A small dome camera, 42 mm across and standing 21 mm proud, looks down and forward from the underside of a robot's plastic nose, and it needs protection from knocks without losing its view ahead. Measured from the dome's middle on that underside, two 10 mm bosses at 43 mm to each side and 12 mm behind can take a fixing up to 8 mm deep, and a wall behind stands 32 mm back at the underside but only 18 mm back at 41 mm below it. Expect damp air and a knock of 50 N along the direction of travel at the guard's lowest point; 60 a year are wanted.

The view matters as much as the protection, so the guard is a single hoop of wire and not a cage. It stands 12 mm behind the dome's middle, in the plane of the bosses, and leaves the view ahead open. It does not stop a blow straight from the front.

The wire is 4 mm stainless 304, bent cold without tooling of its own. Its crossbar runs 33 mm below the underside and clears the dome by 12 mm. The knock bends both legs where they enter the nose: 50 × 33 / 2 = 825 N mm each, on a section modulus of 6.3 mm³, gives 131 MPa, below the wire's yield.

The leg ends are straight and parallel, so they push into plain holes and are bonded 8 mm deep. Below them the legs lean in by 9 degrees. All bends have a 9 mm radius at the wire's middle.

The part in build123d (millimetres):

```python
"""Dome guard."""

import math
from build123d import *

GUARD_W = 86
GUARD_H = 33
GUARD_D = 4
GUARD_R = 9
GUARD_SPLAY = 9
GUARD_SUNK = 8


def both_sides(half):
    return [*half, *[(-x, y) for x, y in reversed(half)]]


def guard_path():
    """The middle line of the wire guard under the dome, in (x, z) from the nose's underside. It lies at y = 0, the plane of the bosses, 12 behind the dome's middle."""
    lean = math.tan(math.radians(GUARD_SPLAY))
    return both_sides([(GUARD_W / 2, GUARD_SUNK), (GUARD_W / 2, -GUARD_D), (GUARD_W / 2 - (GUARD_H - GUARD_D) * lean, -GUARD_H)])


with BuildPart() as guard:
    with BuildLine(Plane.XZ):
        FilletPolyline(*guard_path(), radius=GUARD_R)
    start, bend = (Vector(x, 0, z) for x, z in guard_path()[:2])
    with BuildSketch(Plane(start, z_dir=bend - start)):
        Circle(GUARD_D / 2)
    sweep()

result = guard.part
```
